- Carries two folding propeller blades on a drone motor. Datum: top of the motor bell, on its axis.
- Bell: M3 threads at x = ±9, y = ±18; the shaft stands up 2.5 mm, 15.95 mm across.
- Blade pivots at x = ±33. Roots are 10 mm thick and 26 mm wide, between 1 mm washers of 22 mm.
- An M5 x 22 bolt in an 8 mm bush holds each blade, through a 3 mm strap that lies over both.
- A 14 x 2 mm O-ring presses each lower washer. It wants a fifth of squeeze, with 0.2 mm left under the washer.
- Blades swing 90 degrees each way and must stop there.
- 132 N thrust, 4.5 N m, up to 4,440 rpm; a blade weighs 45 g, centred 157 mm out.
- Mist, rain and dust.
- 800 a year.

At 4,440 rpm a blade pulls with 0.045 × 0.157 × 465² = 1.5 kN. I hold its bolt at both ends, in the hub below and the strap above, so each takes about half.

The hub is milled from 6061-T6 as a bar 92 x 26 mm, 7 mm thick under the blades, which gives the M5 threads their depth. The middle is 5 mm thick, with ears for the M3 screws and a 16 mm hole that centres on the shaft.

Two posts, 4 mm thick and 12.2 mm high, carry the strap. They stand 0.2 mm from the blade roots, so a root's flat side meets them at 90 degrees. Grooves 1.4 mm deep leave the O-rings 1.6 mm.

Lift acts near 267 mm. If the base alone carried it, the 5 mm neck beside a post would see 66 × 251 / 108 = 153 MPa. The strap shares this, but fatigue needs a test.

The model, in FreeCAD:

```python
"""Hub. The two posts carry the strap and stop the folded blades."""

import FreeCAD as App
import Part
from FreeCAD import Vector

CLEAR = {3: 3.4, 4: 4.5, 5: 5.5}
PIVOT = 33
HUB_W, HUB_T, HUB_POST, HUB_EAR_R, HUB_EAR_T, HUB_PILOT = 26, 7, 4, 5, 5, 16
HUB_SCREWS = [(x, y) for x in (-9, 9) for y in (-18, 18)]
BLADE_T = 10
WASHER_T = 1
BLADE_PLAY = 0.2
DRAG_RING, DRAG_GROOVE, DRAG_GAP = (14, 2), (2.5, 1.4), 0.2  # an O-ring, squeezed by a fifth, presses the washers on each blade
HUB_GAP = DRAG_GAP + BLADE_T + 2 * WASHER_T
POST_X = PIVOT - HUB_W / 2 - BLADE_PLAY


def ring(outside, bore, length):
    return Part.makeCylinder(outside / 2, length).cut(Part.makeCylinder(bore / 2, length))


def hub_bar(thickness):
    r = HUB_W / 2
    a, b = Vector(-PIVOT, -r, 0), Vector(PIVOT, -r, 0)
    c, d = Vector(PIVOT, r, 0), Vector(-PIVOT, r, 0)
    outline = Part.Wire([
        Part.LineSegment(a, b).toShape(),
        Part.Arc(b, Vector(PIVOT + r, 0, 0), c).toShape(),
        Part.LineSegment(c, d).toShape(),
        Part.Arc(d, Vector(-PIVOT - r, 0, 0), a).toShape(),
    ])
    return Part.Face(outline).extrude(Vector(0, 0, thickness))


def hub_plan(thickness):
    x, y = HUB_SCREWS[-1]
    x, y = x + HUB_EAR_R, y + HUB_EAR_R
    ears = Part.makeBox(2 * x, 2 * y, thickness, Vector(-x, -y, 0))
    corners = [e for e in ears.Edges if abs(e.CenterOfMass.z - thickness / 2) < 1e-4]
    ears = ears.makeFillet(HUB_EAR_R, corners)
    plan = hub_bar(thickness).fuse(ears).removeSplitter()
    corners = [
        e for e in plan.Edges
        if abs(e.CenterOfMass.z - thickness / 2) < 1e-4
        and abs(abs(e.CenterOfMass.y) - HUB_W / 2) < 1e-4
        and abs(e.CenterOfMass.x) < PIVOT - 1
    ]
    return plan.makeFillet(4.2, corners)


posts = [
    Part.makeBox(HUB_POST, HUB_W, HUB_GAP, Vector(s * (POST_X - HUB_POST / 2) - HUB_POST / 2, -HUB_W / 2, HUB_T))
    for s in (-1, 1)
]
hub = hub_plan(HUB_EAR_T).multiFuse([hub_bar(HUB_T)] + posts).removeSplitter()

inner_x = POST_X - HUB_POST
hub = hub.cut(Part.makeBox(2 * inner_x, HUB_W, HUB_T, Vector(-inner_x, -HUB_W / 2, HUB_EAR_T)))
hub = hub.cut(Part.makeCylinder(HUB_PILOT / 2, HUB_T + 2, Vector(0, 0, -1)))
for x, y in HUB_SCREWS:
    hub = hub.cut(Part.makeCylinder(CLEAR[3] / 2, HUB_T + 2, Vector(x, y, -1)))
for x in (-PIVOT, PIVOT):
    groove = ring(sum(DRAG_RING) + DRAG_GROOVE[0], sum(DRAG_RING) - DRAG_GROOVE[0], DRAG_GROOVE[1])
    hub = hub.cut(groove.translated(Vector(x, 0, HUB_T - DRAG_GROOVE[1])))
    hub = hub.cut(Part.makeCylinder(2.5, HUB_T + 2, Vector(x, 0, -1)))

result = hub.removeSplitter()
Part.show(result)
```
